Design the open tray of a rover's battery box. The battery weighs 36 kg and must survive 3 g bumps.

Take the middle of the tray's underside as datum, x lengthwise. The tray is bolted to two floor bars with M6 at x = ±280, y = ±110. Two 8 mm end plates, 270 mm wide, close it at x = ±254; three M4 screws enter each of their edges, 35, 85 and 135 mm up. Units inside reach up to 134 mm above the datum and are held from below by 18 M5 screws, at places on the layout sheet.

A flat lid seals on a foam gasket 155 mm up. It is held by ten M4 standoffs with 6 mm barrels at x = 0, ±125 and ±250, y = ±149.5. A seat belt bolt passes each side at x = -61 and needs a gap 26 mm long from y = 148.5 outward. Overall width is limited to 312 mm between the seat's brackets, to 296 mm between the seat's lugs up to 123 mm above the datum, and to 280 mm between the rails up to 23 mm above the datum. 100 a year.

Water must stay out, so I keep the seams few: the tray is one laser-cut sheet, folded into a trough with outward flanges, and the end plates close it. Their seams along the floor and walls must be bedded in polyurethane sealant, which also fills the 4 mm gaps where the flanges bend away from the plates' upper corners. The 18 M5 screws need sealant under their heads. 5052 sheet 2 mm thick bends to a 2 mm inner radius without cracking and resists corrosion.

The trough is 274 mm wide outside, which fits the 270 mm plates, and 155 high. Its length of 604 mm carries the floor beyond the end plates, so the four M6 bolts stay outside the sealed space.

The deep sides act as beams between the floor bars. At 3 g, 1,060 N over 560 mm gives 74 N m, and the two walls alone bear it with about 5 MPa.

The flanges reach y = ±155.5. They are the gasket's seat and hold the clinched standoffs in 6 mm holes. These are centred 6 mm from the edge, closer than the 7 to 8 mm usual for M4 clinch parts, and unbacked the edge may bulge into the 0.5 mm left to the seat's bracket. Even 7 mm would make the tray 313 mm wide, where 312 is free. So I have the standoffs pressed in with the flange's edge against a fixed fence on the press's anvil, which keeps it from bulging. Notches 7 mm deep let the belt bolts pass. Powder coating finishes it.

The part in build123d (millimetres):

```python
"""Battery tray. x across, y up, z along the vehicle. Its flanges are the gasket's seat."""

from math import cos, radians, sin
from build123d import *

def sind(angle):
    return sin(radians(angle))


def cosd(angle):
    return cos(radians(angle))


def polar(radius, angle):
    return radius * cosd(angle), radius * sind(angle)


SKIN = 2
PLATE = 8
CLEAR = {3: 3.4, 4: 4.5, 4.8: 5.5, 5: 5.5, 6: 6.6, 8: 9, 10: 11}
RAIL_W = 25
FLOOR_Z = 290
FLOOR_BAR_X, FLOOR_BOLT_Y = (-400, 160, 250, 660), 110
SEAT_ROWS = [((-499, 1254), (-496, 1255), 40), ((-487, 1236), (-478, 1239), 76), ((-466, 1185), (-452, 1190), 100), ((-438, 1115), (-422, 1121), 128), ((-421, 1072), (-402, 1079), 172),
             ((-406, 1035), (-382, 1044), 203), ((-368, 930), (-330, 944), 212), ((-329, 820), (-272, 841), 220), ((-291, 712), (-212, 748), 227), ((-258, 620), (-166, 688), 230),
             ((-212, 556), (-128, 655), 230), ((-130, 536), (-78, 630), 230), ((0, 536), (8, 604), 228), ((140, 548), (138, 590), 224), ((240, 558), (239, 578), 216), ((272, 552), (274, 562), 190)]
BELT_ROW = 11
BELT_DROP = 105
BATTERY_W, BATTERY_H, BATTERY_FOOT = 274, 155, 22
FOAM_FITTED = 2
BATTERY_L = FLOOR_BAR_X[1] - FLOOR_BAR_X[0] + 2 * BATTERY_FOOT
BATTERY_END = BATTERY_L / 2 - 2 * BATTERY_FOOT - PLATE / 2
END_SCREW_Z = (35, 85, 135)
BATTERY_RIM, RIM_SCREW_Y, RIM_SCREW_X, RIM_NOTCH = 155.5, 149.5, (-250, -125, 0, 125, 250), (26, 7)  # the notch lets the belt's bolt pass as the seat goes in
CLINCH = (6, 8, 0.8)  # barrel, head and its height: the standoffs in the tray's flanges stop the lid at the gasket's squeeze
BATTERY_UNITS = {"Cell module": ((190, 256, 132), ((-154, 0), (38, 0))), "Battery manager": ((90, 70, 24), ((195, 92),)), "Contactor": ((66, 60, 62), ((180, -88),)), "Main fuse": ((36, 84, 30), ((165, 2),)),
                 "Converter fuse": ((24, 50, 20), ((215, 0),)), "Charging fuse": ((24, 50, 20), ((232, -88),))}


class Frame:
    """An origin and three directions."""

    def __init__(self, origin=(0, 0, 0), x=(1, 0, 0), y=(0, 1, 0), z=(0, 0, 1)):
        self.origin, self.x, self.y, self.z = Vector(origin), Vector(x), Vector(y), Vector(z)
        self.mirrored = self.x.cross(self.y).dot(self.z) < 0

    def way(self, a, b, c):
        return self.x * a + self.y * b + self.z * c

    def point(self, a=0, b=0, c=0):
        return self.origin + self.way(a, b, c)

    def local(self, point):
        return Vector(*((point - self.origin).dot(axis) for axis in (self.x, self.y, self.z)))

    def sub(self, origin=(0, 0, 0), x=(1, 0, 0), z=(0, 0, 1)):
        x, z = Vector(x).normalized(), Vector(z).normalized()
        return Frame(self.point(*origin), self.way(*x), self.way(*z.cross(x)), self.way(*z))

    def turned(self, angle, origin=(0, 0, 0)):
        return self.sub(origin, (*polar(1, angle), 0))

    def at(self, a=0, b=0, c=0, flat=False):
        """Seats a piece that is symmetric about its XZ plane or, if flat, about its XY plane."""
        return Plane(self.point(a, b, c), self.x, -self.z if flat and self.mirrored else self.z).location


def course(start, heading, moves, offset=0):
    """A bent centre line in the XY plane, or a parallel to its left. A move is a length or (angle, radius)."""
    point, edges = Vector(start) + Vector(polar(offset, heading + 90)), []
    for move in moves:
        if isinstance(move, tuple):
            angle, radius = move
            side = 1 if angle > 0 else -1
            radius -= side * offset
            centre = point + Vector(polar(radius, heading + 90 * side))
            middle, end = (centre + Vector(polar(radius, heading - 90 * side + angle * part)) for part in (0.5, 1))
            edges.append(Edge.make_three_point_arc(point, middle, end))
            heading += angle
        else:
            end = point + Vector(polar(move, heading))
            edges.append(Edge.make_line(point, end))
        point = end
    return edges


WORLD = Frame()
BATTERY = WORLD.sub(((FLOOR_BAR_X[0] + FLOOR_BAR_X[1]) / 2, 0, FLOOR_Z + RAIL_W + FOAM_FITTED))


def four(x, y):
    return [(sx * x, sy * y) for sx in (1, -1) for sy in (1, -1)]


def band(path, near, far):
    """The side view of a bent sheet that lies between two parallels of a course."""
    one, other = course(*path, near), course(*path, far)
    return Face(Wire([*one, *other, Edge.make_line(one[0] @ 0, other[0] @ 0), Edge.make_line(one[-1] @ 1, other[-1] @ 1)]))


BELT_MIDDLE = Vector(SEAT_ROWS[BELT_ROW][0])
BELT_UP = (Vector(SEAT_ROWS[BELT_ROW][1]) - BELT_MIDDLE).normalized()
BELT_ANCHOR = BELT_MIDDLE - BELT_UP * BELT_DROP


def unit_screws(size):
    """Tapped holes under a bought case: four under a heavy one, else two along its length."""
    if min(size[:2]) > 150:
        return four(size[0] / 2 - 25, size[1] / 2 - 25)
    return [(side * (size[0] / 2 - 10), 0) if size[0] >= size[1] else (0, side * (size[1] / 2 - 10)) for side in (-1, 1)]


BATTERY_SCREWS = [(x + dx, y + dy) for name, (size, places) in BATTERY_UNITS.items() for x, y in places for dx, dy in unit_screws(size)]
RIM_SCREWS = [(x, side * RIM_SCREW_Y) for x in RIM_SCREW_X for side in (-1, 1)]
RIM_NOTCHES = [(BELT_ANCHOR.X - BATTERY.origin.X, side * BATTERY_RIM) for side in (-1, 1)]

bend = 2 * SKIN
side = [BATTERY_RIM - BATTERY_W / 2 - SKIN, (-90, SKIN), BATTERY_H - 2 * bend, (90, bend)]
with BuildPart() as tray:
    extrude(band(((-BATTERY_RIM, BATTERY_H - SKIN), 0, [*side, BATTERY_W - 2 * bend, *side[::-1]]), 0, SKIN), BATTERY_L / 2, both=True)
    with Locations(Plane((0, BATTERY_H, 0), (0, 0, 1), (0, 1, 0))):
        with Locations(*RIM_SCREWS):
            Hole(CLINCH[0] / 2, SKIN)  # close to the edge, which a fence backs while the standoffs are pressed in
        with Locations(*RIM_NOTCHES):
            Box(RIM_NOTCH[0], 2 * RIM_NOTCH[1], 2 * SKIN, mode=Mode.SUBTRACT)
    with Locations(Plane((0, 0, 0), (0, 0, 1), (0, 1, 0))):
        with Locations(*four(BATTERY_L / 2 - BATTERY_FOOT, FLOOR_BOLT_Y)):
            Hole(CLEAR[6] / 2, 2 * SKIN)
        with Locations(*BATTERY_SCREWS):
            Hole(CLEAR[5] / 2, 2 * SKIN)
    with Locations(*[Plane((0, y, end * BATTERY_END), z_dir=(1, 0, 0)) for y in END_SCREW_Z for end in (-1, 1)]):
        Hole(CLEAR[4] / 2)

result = tray.part
```
